A short link at the back of a prosthetic knee holds the head down when the wearer stands on the toes. Origin on the upper pivot in the middle plane; z up along the link, x forward, mm.

- Upper pivot: a 9 pin, fixed in the link, turns in the head's ears.
- Lower pivot, 41.8 below: two stub pins, each M10 × 0.75 behind a 90° cone 13.6 across.
- Head and shin ears both stand 22.6 apart. Bronze washers, 13.8 × 17.6 × 0.5, go on each side and must stay put during assembly.
- The head's inner cheeks, 14.4 wide overall, swing round the upper pin inside the link.
- An 8 piston rod passes through the middle, its axis 3 ahead of the lower pivot when straight. Its eye, 8 wide, is cranked to pass behind the upper pin.
- A 12 bumper presses down at x = 17.2, z = −11, with 940 N a step.
- Pull, often off centre: 3.6 kN a step for 3 million steps; 7.4 kN at proof.
- Yearly need: 800.

The cheeks inside and the ears outside leave room for two walls of 3.5 mm, 22 mm over all. Recesses 0.3 mm deep hold the washers. Beside the upper pin the step load gives 3,640 / (2 × 10 × 3.2) = 57 MPa of plain tension, before the hole's concentration.

Fatigue therefore sets the details. The link is milled from 7075-T6, shot peened, and only thinly anodised, since a thick hard coat can start cracks.

Three members join the walls. A 3.5 mm bridge carries the bumper on a flat, and blends into the walls with 2 mm radii behind and 1 mm above, because side loads twist it. A saddle in front of the upper pin is drilled for a cross pin that keys it. A tie behind the rod keeps the two stub pins in line. Between the threaded hubs, an 8.4 mm slot open to the front lets the rod through.

The part in build123d (millimetres):

```python
"""Rear link."""

from math import acos, atan2, cos, degrees, hypot, radians, sin
from build123d import *

def polar(length, angle, start=(0, 0)):
    """The point that lies so far from start, at this angle from the first axis."""
    return start[0] + length * cos(radians(angle)), start[1] + length * sin(radians(angle))


def bearing_of(start, end):
    return degrees(atan2(end[1] - start[1], end[0] - start[0]))


def span(start, end):
    return hypot(end[0] - start[0], end[1] - start[1])


C = (-29, 164.5)  # head on rear link
D = (-18.5, 124)  # rear link on body
REAR_LENGTH = span(C, D)
PRESS = 0.03  # the upper pin's hole is this much under the pin's diameter
END_PLAY = 0.1
LEAD_IN = 0.5
BREAK = 0.3
WASHER, WASHER_SUNK = 0.5, 0.3  # recesses keep the rear washers in place while the link goes into its forks
EAR_INSIDE = 11.3
REAR_OUTSIDE = EAR_INSIDE - END_PLAY - WASHER + WASHER_SUNK
MAIN_BEARING = (12, 16, 10)  # the knee's bearings: shaft, outside, width; the link needs only the rear one's shaft
REAR_BEARING = (9, 13, 10)
STUB_BEARING = (10, 14, 10)
EYE_BEARING = (4, 8, 8)
SHAFT_D, REAR_PIN_D, STUB_D, EYE_PIN_D = (size[0] for size in (MAIN_BEARING, REAR_BEARING, STUB_BEARING, EYE_BEARING))
WASHER_RECESS = (13.6, 17.8)
REAR_R, REAR_INSIDE, REAR_HUB, REAR_HUB_TOP = 9.5, 7.5, 4.2, -29.5  # hubs
TIE_FRONT, TIE_R = -5.2, 4  # behind the rod, a tie joins the hubs and keeps the stub pins in line
REAR_HEEL, REAR_COVE = (-1.5, -REAR_LENGTH - 0.5, 11), (-REAR_R - 6, -31, -6)  # between the ears the outline swells, to deepen the tie
REAR_LOBE, REAR_NOSE, REAR_WAIST = (24.7, -12.5, 1.5), 20, (30.5, -34, 19)
REAR_WINDOWS = [((3.5, -13.5), 11.5), ((0.4, -28.8), 8.5)]
BRIDGE_BACK, ANVIL, BRIDGE_BOTTOM, CHANNEL_R = 11, -11, -14.5, 3.2
BRIDGE_R, ANVIL_R = 2, 1  # the bridge's back and top blend into the walls, which twist it at each step
SADDLE, SADDLE_BACK, SADDLE_FRONT = 4, 2.5, 9  # a second bridge ties the walls together at pin C, so that twist doesn't work it loose
SADDLE_HOLE = 3
STUB_COLLAR_D = WASHER_RECESS[0]
STUB_THREAD = 10
STUB_AT, STUB_CONE = REAR_OUTSIDE - WASHER_SUNK, (STUB_COLLAR_D - STUB_THREAD) / 2
UP = (Align.CENTER, Align.CENTER, Align.MIN)
DOWN = (Align.CENTER, Align.CENTER, Align.MAX)
SIDES = (-1, 1)


def belt(*wheels):
    """The outline of a belt laid anticlockwise round wheels (x, y, radius). A negative radius is a hollow, none a sharp corner."""
    wheels = [(*wheel, 0)[:3] for wheel in wheels]
    normals = [bearing_of(a, b) - degrees(acos((a[2] - b[2]) / span(a, b))) for a, b in zip(wheels, wheels[1:] + wheels[:1])]
    with BuildSketch() as outline:
        with BuildLine():
            for k, wheel in enumerate(wheels):
                radius, after = wheel[2], wheels[(k + 1) % len(wheels)]
                wrap = (normals[k] - normals[k - 1]) % 360 - 360 * (radius < 0)
                if radius:
                    ThreePointArc(*(polar(radius, normals[k - 1] + wrap * part, wheel) for part in (0, 0.5, 1)))
                Line(polar(radius, normals[k], wheel), polar(after[2], normals[k], after))
        make_face()
    return outline.face()


def side_plane(y):
    """The plane at y on which side outlines (x, z) are drawn. Its normal points to the wearer's right."""
    return Plane.XZ.offset(-y)


def across(point, y, side):
    """A place on the pivot through point, y from the middle on that side, its z pointing outward."""
    return Location((point[0], side * y, point[1]), (-90 * side, 0, 0))


def mouth(d, size=LEAD_IN):
    """The lead-in chamfer of a hole that runs down from the origin."""
    with BuildPart() as cone:
        Cone(d / 2 - size, d / 2 + size, 2 * size, align=DOWN)
    return cone.part


def rear_outline():
    return belt((0, 0, REAR_R), REAR_COVE, REAR_HEEL, (*REAR_WAIST[:2], -REAR_WAIST[2]), REAR_LOBE)


def rear_plan():
    """The rear link from above: its lobe is drawn to a nose under the extension bumper."""
    return belt((-2 * REAR_R, -REAR_OUTSIDE), (REAR_NOSE, -REAR_OUTSIDE), (REAR_NOSE + REAR_OUTSIDE, 0), (REAR_NOSE, REAR_OUTSIDE), (-2 * REAR_R, REAR_OUTSIDE))


def channel_room(first, last):
    """A round-cornered room between the rear link's walls, from first to last along its second axis."""
    half, near, far = REAR_INSIDE - CHANNEL_R, first + CHANNEL_R, last - CHANNEL_R
    return belt(*((*centre, CHANNEL_R) for centre in ((half, near), (half, far), (-half, far), (-half, near))))


def rear_channel():
    """The channel, seen from behind: above the saddle, between it and the bridge, and from there down to the hubs."""
    return [Plane.YZ * channel_room(*ends) for ends in ((SADDLE, 2 * REAR_R), (ANVIL, -SADDLE), (REAR_HUB_TOP, BRIDGE_BOTTOM))]


def anvil_room():
    """The flat on the bridge, open upward and to the front."""
    return Location((0, 0, ANVIL), (0, 0, -90)) * channel_room(SADDLE_FRONT, 2 * REAR_NOSE)


def rod_way():
    """The slot between the hubs, open to the front, as (x, y)."""
    half = REAR_HUB - TIE_R
    return belt((TIE_FRONT + TIE_R, half, TIE_R), (TIE_FRONT + TIE_R, -half, TIE_R), (2 * REAR_R, -REAR_HUB), (2 * REAR_R, REAR_HUB))


def rear_holes():
    """Centre, diameter, the size of its chamfer, and how far under the side that lies."""
    windows = [(*window, BREAK, 0) for window in REAR_WINDOWS]
    return [*windows, ((0, 0), REAR_PIN_D - PRESS, BREAK, 0), ((0, -REAR_LENGTH), STUB_THREAD, STUB_CONE, WASHER_SUNK)]


def ring(bore, outside, length):
    with BuildPart() as part:
        with BuildSketch():
            Circle(outside / 2)
            Circle(bore / 2, mode=Mode.SUBTRACT)
        extrude(amount=length)
    return part.part


with BuildPart() as link:
    extrude(side_plane(0) * rear_outline(), REAR_OUTSIDE, both=True)
    extrude(rear_plan(), 2 * REAR_LENGTH, both=True, mode=Mode.INTERSECT)
    for room in rear_channel():
        extrude(room, 30, both=True, mode=Mode.SUBTRACT)
    with Locations((SADDLE_BACK, 0, 0)):
        Box(30, 2 * REAR_INSIDE, 2 * (SADDLE + CHANNEL_R), align=(Align.MAX, Align.CENTER, Align.CENTER), mode=Mode.SUBTRACT)
    with BuildPart(mode=Mode.SUBTRACT):
        with Locations((BRIDGE_BACK, 0, BRIDGE_BOTTOM - CHANNEL_R)):
            Box(30, 2 * REAR_INSIDE, ANVIL - BRIDGE_BOTTOM + 2 * CHANNEL_R, align=(Align.MAX, Align.CENTER, Align.MIN))
        fillet(edges().filter_by(Axis.Z).group_by(Axis.X)[-1], BRIDGE_R)
    with BuildPart(mode=Mode.SUBTRACT):
        extrude(anvil_room(), 30)
        fillet(edges().group_by(Axis.Z)[0], ANVIL_R)
    extrude(Plane.XY.offset(REAR_HUB_TOP + CHANNEL_R) * rod_way(), -REAR_LENGTH, mode=Mode.SUBTRACT)
    for centre, d, size, sunk in rear_holes():
        with Locations(across(centre, 0, 1)):
            Cylinder(d / 2, 2 * REAR_OUTSIDE, mode=Mode.SUBTRACT)
        with Locations(*(across(centre, REAR_OUTSIDE - sunk, side) for side in SIDES)):
            add(mouth(d, size), mode=Mode.SUBTRACT)
    with Locations(*(across((0, 0), REAR_OUTSIDE - WASHER_SUNK, side) for side in SIDES)):
        add(ring(*WASHER_RECESS, WASHER_SUNK), mode=Mode.SUBTRACT)
    with Locations(*(across((0, -REAR_LENGTH), STUB_AT, side) for side in SIDES)):
        Cylinder(WASHER_RECESS[1] / 2, WASHER_SUNK, align=UP, mode=Mode.SUBTRACT)
    with Locations(Rot(0, 90, 0)):
        Cylinder(SADDLE_HOLE / 2, SADDLE_FRONT, align=UP, mode=Mode.SUBTRACT)

result = link.part
```
